The legs of a dancing toy robot swing 8° each way at the hip. This is the half of the right leg that faces the pelvis. The datum is the floor under the ankle, in the leg's middle plane; "in" is toward the pelvis.

- Hip axis at height 74. The pelvis has round seats of about 11 mm at 9 to 11 in and 17 to 18 in.
- A lever that swings the leg fits on the end, 20.4 in. Its socket is 2 deep, round with two flats 9.4 apart; its screw lies 2 above the axis, and a 3.4 x 3.1 window for the motor's plug 1.9 below.
- A fixed 3 mm steel rod enters the leg 9.5 behind the hip axis and serves as the swing's stop.
- Ankle at height 16, on a cap with a 6.4 mm spigot. The foot, flat on top at height 31, swings 8° each way about it and stops on the pillars of the shin screws.
- A spring's loop pulls 3.2 N at a point 1 behind the ankle, height 52.
- The outer half takes screws 16 ahead of and behind the ankle, height 37, and sends one in 13.8 ahead, height 72.5. Its socket for the tip of the spring's peg begins 1.6 past the middle plane.
- Loads: 90 N pull, 0.34 N m twist.
- 200,000 a year.

The leg needs a pivot that also lets a cable through, so I mould a hollow trunnion in one with the shell, in ABS. The mould opens along it, which is why the leg splits sideways.

The trunnion is 11 mm outside and 8 inside at its root. A 90 N pull down the leg acts about 10 mm from the nearer seat: 900 N mm on 94 mm³, about 10 MPa. Its end has two flats that key the lever, a pilot for the lever's screw and a window for the plug.

A slot 3.3 mm wide lets the steel rod in. Its ends are the hip's stops and take the twist as 0.34 / 0.0095 = 36 N.

The spring's peg grows from this half and reaches 3.6 past the middle plane, so that the outer half, whose socket begins at 1.6, carries the last 2 of it. The cut that shapes the skirt ends at 2, so the peg's end is added after it. A peg cut off there would put only 0.4 into the socket, 0.3 of that in its lead-in, and hold the spring alone, 13 mm from the wall: 42 N mm on 6.3 mm³, about 7 MPa that never lets up, and ABS creeps. With its tip in the socket, the peg can sag there only by the play, under 0.1 mm. Two pillars take the shin screws; a boss higher up takes a third screw from outside. The skirt is open below for the foot, with a hole for the ankle cap's spigot.

The part in FreeCAD (millimetres):

```python
"""Right leg inner."""

import math
import FreeCAD as App
import Part
from FreeCAD import Vector

LEG_X = 35  # each leg's middle from the centre line
ANKLE_Z = 16
HIP_Z = 74
NECK_SWING = 15  # each way
CROSS_Z = 100
HIP_BALL_X = 14
HIP_SWING = math.degrees(math.atan(HIP_BALL_X * math.sin(math.radians(NECK_SWING)) / (CROSS_Z - HIP_Z)))
LINK_Y = 9.5
LINK_ROD_D = 3
ANKLE_SPRING_ENDS, SPRING_PEG_D = ((-8, 30), (1, 52)), 2.2  # y, z of its pegs in foot and leg
WALL = 1.6
DRAFT = 1
LIP, LIP_H = 0.75, 0.9  # locating lip round a shell's rim
PILOT_D, CLEAR_D, BOSS_D, WELL_D, PILLAR_D, SEAT = 1.85, 2.6, 5, 5.1, 7.6, 1.8
SHIN = [(1, -31, 31, 25, 3.8), (16, -33.5, 33.5, 25.2, 3.7), (28, -31.2, 31.2, 23.8, 3), (37, -25.5, 25.5, 20.5, 2.5), (44, -17.8, 18.2, 16.2, 2.3), (49, -10.5, 11.5, 11, 2.2)]
THIGH = [(41, -15.6, 17, 15.2, 2.4), (48, -15.2, 16.4, 15, 2.4), (54, -15, 16.2, 14.6, 2.4), (62, -13, 15.2, 12, 2.4)]
HIP = [(56, -12.5, 14.8, 22, 2.4), (63, -15.2, 16.4, 26, 2.4), (82.4, -16, 17.3, 28, 2.4)]
HIP_FACE = 8.6  # the flat that faces the pelvis, from the leg's middle
LEG_OUTLINE = [(-HIP_FACE, 90, 0), (-HIP_FACE, 57.3, 0), (-30, 45, 0), (-30, -5, 0), (30, -5, 0), (30, 90, 0)]  # x, z
SKIRT = [(-14.5, 4.5, 3), (12, 4.5, 3), (16, 21, 14), (28.5, 32, 0), (40, 34.5, 0), (40, 90, 0), (-40, 90, 0), (-40, 34.5, 0), (-28.3, 31.5, 0), (-20.5, 21, 20)]  # y, z
CUFF, CUFF_H = [(-9.5, 0, 0), (-11.5, 25, 14), (-21, 40.5, 0), (-42, 50, 0), (-42, 0, 0)], 0.9
ANKLE_BOSS_D = 21
ANKLE_BOSS_X = 25.8
X, Z = Vector(1, 0, 0), Vector(0, 0, 1)
FRONT = App.Placement(Vector(0, 0, 0), App.Rotation(Vector(1, 0, 0), 90))  # outlines in (x, z) toward the front
SIDE = App.Placement(Vector(0, 0, 0), App.Rotation(Vector(1, 1, 1), 120))  # outlines in (y, z) toward +x


def tan(degrees):
    return math.tan(math.radians(degrees))


def sin(degrees):
    return math.sin(math.radians(degrees))


def cos(degrees):
    return math.cos(math.radians(degrees))


def oblong(u0, u1, v0, v1, r=0):
    return [(u0, v0, r), (u1, v0, r), (u1, v1, r), (u0, v1, r)]


def slot(a, b, width):
    """A round-ended slot from centre a to centre b."""
    a, b = Vector(a[0], a[1], 0), Vector(b[0], b[1], 0)
    along = (b - a).normalize() * (width / 2)
    across = Z.cross(along)
    return [(p.x, p.y, 0.45 * width) for p in (a - along - across, b + along - across, b + along + across, a - along + across)]


def neighbours(points):
    """Each point of a closed outline between the two next to it, and 1 if they run counter-clockwise."""
    spots = [Vector(p[0], p[1], 0) for p in points]
    threes = list(zip(spots[-1:] + spots[:-1], spots, spots[1:] + spots[:1]))
    return threes, math.copysign(1, sum(b.cross(c).z for _, b, c in threes))


def outline(points, at, height=0, grow=0):
    """A closed wire, grown all round: a polygon of (u, v, corner radius), at a height over the placement's plane."""
    threes, hand = neighbours(points)
    corners = []
    for (a, b, c), (_, _, r) in zip(threes, points):
        come, go = (b - a).normalize(), (c - b).normalize()
        turn = math.atan2(come.cross(go).z, come.dot(go))
        if abs(turn) < 1e-6:
            continue
        tip = b + (come + go).normalize().cross(Z) * (hand * grow / math.cos(turn / 2)) + Z * height
        r = max(r + grow * hand * math.copysign(1, turn), 0.1) if r else 0
        leg = r * math.tan(abs(turn) / 2)
        middle = tip + (go - come).normalize() * (r * (1 / math.cos(turn / 2) - 1))
        corners.append((at.multVec(tip - come * leg), at.multVec(middle), at.multVec(tip + go * leg), r))
    edges = []
    for (start, middle, end, r), following in zip(corners, corners[1:] + corners[:1]):
        if r:
            edges.append(Part.Arc(start, middle, end).toShape())
        edges.append(Part.makeLine(end, following[0]))
    return Part.Wire(edges)


def prism(points, at, start, end, grow=0, draft=DRAFT):
    """The outline drawn along the plane's normal; it narrows by the draft from start to end."""
    first = outline(points, at, start, grow)
    if not draft:
        return Part.Face(first).extrude(at.Rotation.multVec(Z * (end - start)))
    return Part.makeLoft([first, outline(points, at, end, grow - abs(end - start) * tan(draft))], True, True)


def turned(points, at, way):
    """A round body from its section of (place along the axis, radius, corner radius)."""
    at = Vector(at)
    points = [(*p, 0)[:3] for p in points]
    plane = App.Placement(at, App.Rotation(way, Z, way.cross(Z)))
    return Part.Face(outline(points, plane)).revolve(at, way, 360)


def post(at, way, d, length, draft=0):
    """A pin, boss or hole of diameter d at its start, narrowing by the draft."""
    if draft:
        return Part.makeCone(d / 2, d / 2 - length * tan(draft), length, Vector(at), way)
    return Part.makeCylinder(d / 2, length, Vector(at), way)


def spline(points, start, end):
    """A smooth curve through points at even parameters, with the given tangents at its ends."""
    last = len(points) - 1
    second, second_last = points[0] + start / 3, points[-1] - end / 3
    sums, shares = [second], [0]
    for k in range(1, last):
        before = 1 / 4 if k == 1 else 1 / 6
        after = 1 / 4 if k == last - 1 else 1 / 6
        pivot = 1 - before - after - before * shares[-1]
        sums.append((points[k] - sums[-1] * before) / pivot)
        shares.append(after / pivot)
    poles = [points[-1], second_last]
    for k in range(last - 1, 0, -1):
        poles.append(sums[k] - poles[-1] * shares[k])
    poles += [second, points[0]]
    curve = Part.BSplineCurve()
    curve.buildFromPolesMultsKnots(poles[::-1], [4] + [1] * (last - 1) + [4], [float(k) for k in range(last + 1)], False, 3)
    return curve.toShape()


def section(z, y0, y1, high, n, base, slope):
    """Half a section at z: y0 to y1 wide on its base line, reaching to high toward -x. n: 2 an ellipse, 4 full. It leans in from the base by slope, the draft."""
    y, half, tall = (y0 + y1) / 2, (y1 - y0) / 2, high - base
    lean = min(slope * abs(tall), 0.6 * half)
    turns = [k * math.pi / 200 for k in range(201)]
    rise = [abs(math.sin(t)) ** (2 / n) if 0 < k < 200 else 0 for k, t in enumerate(turns)]
    fine = [(y + (half - lean * r) * math.copysign(abs(math.cos(t)) ** (2 / n), math.cos(t)), base + tall * r) for t, r in zip(turns, rise)]
    run = [0]
    for a, b in zip(fine, fine[1:]):
        run.append(run[-1] + math.dist(a, b))
    spots = [fine[0]]
    for k in range(1, 12):
        s = run[-1] * k / 12
        i = sum(r <= s for r in run) - 1
        spots.append([a + (b - a) * (s - run[i]) / (run[i + 1] - run[i]) for a, b in zip(fine[i], fine[i + 1])])
    spots.append(fine[-1])
    points = [Vector(-h, v, z) for v, h in spots]
    ways = [Vector(-way * tall, -lean, 0).normalize() * (run[-1] / 12) for way in (1, -1)]
    return Part.Wire([spline(points, *ways), Part.makeLine(points[-1], points[0])])


def closing(row, depth):
    """Rows that close the upper end over depth, as a dome."""
    z, y0, y1, high, n = row
    y, rows = (y0 + y1) / 2, []
    for f in (1, 0.98, 0.92, 0.83, 0.72, 0.6, 0.45, 0.3, 0.15):
        rows.append((z - depth * (1 - math.sqrt(1 - f * f)), y + (y0 - y) * f, y + (y1 - y) * f, high * f, n))
    return rows


def even(rows, count=16):
    """Rows at even steps, on curves that pass through the given ones and never overshoot them."""
    steps = [math.hypot(b[0] - a[0], max(abs(v - u) for u, v in zip(a[1:4], b[1:4]))) for a, b in zip(rows, rows[1:])]
    rates = [[(v - u) / h for u, v in zip(a, b)] for a, b, h in zip(rows, rows[1:], steps)]
    slopes = [rates[0], *([2 * p * q / (p + q) if p * q > 0 else 0 for p, q in zip(a, b)] for a, b in zip(rates, rates[1:])), rates[-1]]
    out = []
    for i in range(count):
        s, k = i * sum(steps) / (count - 1), 0
        while k < len(steps) - 1 and s > steps[k]:
            s, k = s - steps[k], k + 1
        t, h = s / steps[k], steps[k]
        out.append([(1 + 2 * t) * (1 - t) ** 2 * a + t * (1 - t) ** 2 * h * p + t * t * (3 - 2 * t) * b + t * t * (t - 1) * h * q for a, b, p, q in zip(rows[k], rows[k + 1], slopes[k], slopes[k + 1])])
    return out


def limb(rows, wall=0, dome=0):
    """The half toward -x of a smooth body through rows. With a wall: the room inside it, which reaches 1 past the parting;
    with a negative wall: a skin that stands proud. dome: the depth over which its upper end closes."""
    rows = even(rows[:-1] + closing(rows[-1], dome) if dome else rows)
    near = [(rows[max(k - 1, 0)], rows[min(k + 1, len(rows) - 1)]) for k in range(len(rows))]
    wires = []
    for row, (a, b) in zip(rows, near):
        step, rises = b[0] - a[0], (a[1] - b[1], b[2] - a[2], b[3] - a[3])
        mean = sum(rises) / 3
        slant = math.hypot(step, mean)
        inward = [wall * (math.hypot(step, rise) * slant - rise * mean) / (step * slant) for rise in rises]
        steep = min(math.hypot(1, max(map(abs, rises[:2])) / step), 4)
        wires.append(section(row[0] + wall * mean / slant, row[1] + inward[0], row[2] - inward[1], row[3] - inward[2], row[4], -1 if wall > 0 else 0, tan(1.5) * steep))
    half = Part.makeLoft(wires, True, False, False, 8)
    # the loft's parting face is a spline surface; a true plane takes its place
    parting = max(half.Faces, key=lambda f: f.CenterOfMass.x)
    flat = Part.makeFace(parting.OuterWire, "Part::FaceMakerBullseye").Faces[0]
    if flat.normalAt(0, 0).x < 0:
        flat.reverse()
    return Part.Solid(Part.Shell([f for f in half.Faces if not f.isSame(parting)] + [flat]))


def leg(wall=0):
    whole = limb(SHIN, wall).multiFuse([limb(THIGH, wall), limb(HIP, wall, 10.5)])
    return whole.common(prism(LEG_OUTLINE, FRONT, -40, 40, -wall, 0)).removeSplitter()


def rim_band(outer, inner, start, end):
    """A band round the half shell's rim between two depths of its wall, from start to end toward -x."""
    def flat(wall):
        face = max((f for f in leg(wall).Faces if f.CenterOfMass.x > 0.999), key=lambda f: f.Area)
        return face.translated(Vector(-start - 1, 0, 0))
    return flat(outer).extrude(X * (start - end)).cut(flat(inner).translated(X).extrude(X * (start - end - 2)))


def rebate():
    return rim_band(WALL - LIP - 0.12, WALL + 0.3, -0.5, LIP_H + 0.15)


class Screwing:
    """A tapping screw that draws a pillar onto a boss. at: the middle of the face where the two meet; way: the way the screw is driven."""

    def __init__(self, at, way, depth):
        self.at, self.way, self.depth = Vector(at), way, depth

    def boss(self, length):
        return post(self.at, self.way, BOSS_D, length, -0.6)

    def pilot(self):
        return turned([(-0.2, 0), (-0.2, PILOT_D / 2 + 0.5), (0.3, PILOT_D / 2), (self.depth, PILOT_D / 2 - self.depth * tan(0.6)), (self.depth, 0)], self.at, self.way)

    def pillar(self, length):
        return post(self.at, -self.way, PILLAR_D, length, -0.6)

    def well(self, length):
        """The head's well and the shank's hole."""
        return turned([(-length, 0), (-length, WELL_D / 2 + length * tan(0.6)), (-SEAT, WELL_D / 2), (-SEAT, CLEAR_D / 2), (0.1, CLEAR_D / 2), (0.1, 0)], self.at, self.way)


TRUNNION_D = 11
TRUNNION_FLATS, TRUNNION_END, HIP_SOCKET = 9.2, 14.6, 2
HIP_SCREW_UP, HIP_WIRE_DOWN, HIP_WINDOW = 2, 1.9, (3.4, 3.1)  # a motor's plug passes the window


def hip_window(at, start, end):
    return prism(oblong(-HIP_WINDOW[0] / 2, HIP_WINDOW[0] / 2, -HIP_WIRE_DOWN - HIP_WINDOW[1] / 2, -HIP_WIRE_DOWN + HIP_WINDOW[1] / 2, 0.5), at, start, end, draft=0)


def trunnion_end(at, length):
    """The trunnion's keyed end: round, with two flats; along x."""
    flats = prism(oblong(-TRUNNION_FLATS / 2, TRUNNION_FLATS / 2, -9, 9), at, -1, length + 1, 0, -DRAFT)
    return post(at.Base, X, TRUNNION_D - 0.45, length, -DRAFT).common(flats)


HIP_SCREW = Screwing((0, -13.8, 72.5), -X, 7)
SHIN_SCREWS = [Screwing((0, y, 37.25), X, 10) for y in (-16, 16)]  # their pillars meet the foot's top as the ankle's stops
TRUNNION_TIP = TRUNNION_END - LEG_X
LEVER_SCREW = Screwing((TRUNNION_TIP, 0, HIP_Z + HIP_SCREW_UP), X, 7.5)
ANKLE_SPIGOT_D = 6.4
SPRING_ROOM, PEG_SOCKET = 1.6, 2  # room beside the ankle spring's loops; how far its peg's tip reaches into the outer half


def leg_trim():
    return [limb(SHIN, -CUFF_H).common(prism(CUFF, SIDE, 0, -28)), post((-22, 0, ANKLE_Z), -X, ANKLE_BOSS_D + 0.6, ANKLE_BOSS_X - 22, 4)]


def skirt():
    return prism(SKIRT, SIDE, 2, -29, 0, 0.6)


def leg_lip_gaps():
    return [Part.makeBox(10, 80, 40, Vector(-5, -40, -5)), post((-5, HIP_SCREW.at.y, HIP_SCREW.at.z), X, PILLAR_D + 1, 10)]


def trunnion_bore():
    return post((-HIP_FACE + 3, 0, HIP_Z), -X, TRUNNION_D - 3, -HIP_FACE + 3 - TRUNNION_TIP - WALL, 0.6)


def make_left_leg_inner():
    hip = App.Placement(Vector(TRUNNION_TIP, 0, HIP_Z), SIDE.Rotation)
    shank = post((-HIP_FACE + 0.5, 0, HIP_Z), -X, TRUNNION_D, -HIP_FACE + 0.5 - TRUNNION_TIP - HIP_SOCKET, 0.8)
    boss = post(LEVER_SCREW.at, X, 4.6, 8.6, 0.6)
    peg = Part.makeCone(2, 1.85, 14 - SPRING_ROOM, Vector(-14, *ANKLE_SPRING_ENDS[1]), X)
    peg_tip = turned([(-SPRING_ROOM, 0), (-SPRING_ROOM, SPRING_PEG_D / 2 + 0.02), (SPRING_ROOM + PEG_SOCKET, SPRING_PEG_D / 2 - 0.05, 0.4), (SPRING_ROOM + PEG_SOCKET, 0)], (0, *ANKLE_SPRING_ENDS[1]), X)
    stop = HIP_SWING - math.degrees(0.15 / LINK_Y)  # the link rod meets the slot's ends
    ends = [(LINK_Y * cos(stop), HIP_Z + s * LINK_Y * sin(stop)) for s in (1, -1)]

    inner = leg().multiFuse([*leg_trim(), post(HIP_SCREW.at, -X, PILLAR_D, HIP_FACE - 0.2, DRAFT), shank, trunnion_end(hip, HIP_SOCKET + 0.1)]).removeSplitter()
    room = leg(WALL).fuse(trunnion_bore()).cut([boss, peg, HIP_SCREW.boss(9), *[s.pillar(22) for s in SHIN_SCREWS]])
    inner = inner.cut(room).common(skirt())
    inner = inner.fuse(peg_tip)  # after the skirt's cut, which would shorten it
    inner = inner.cut(rebate().cut(leg_lip_gaps()))
    inner = inner.cut(prism(slot(*ends, LINK_ROD_D + 0.3), SIDE, -HIP_FACE - 1, -HIP_FACE + 2.5, draft=0))
    inner = inner.cut(hip_window(hip, -1, WALL + 0.4))
    inner = inner.cut([HIP_SCREW.pilot(), LEVER_SCREW.pilot(), post((-20, 0, ANKLE_Z), -X, ANKLE_SPIGOT_D + 0.04, 8), *[s.well(24) for s in SHIN_SCREWS]])
    return inner.removeSplitter()


result = make_left_leg_inner().mirror(Vector(0, 0, 0), X)
Part.show(result)
```
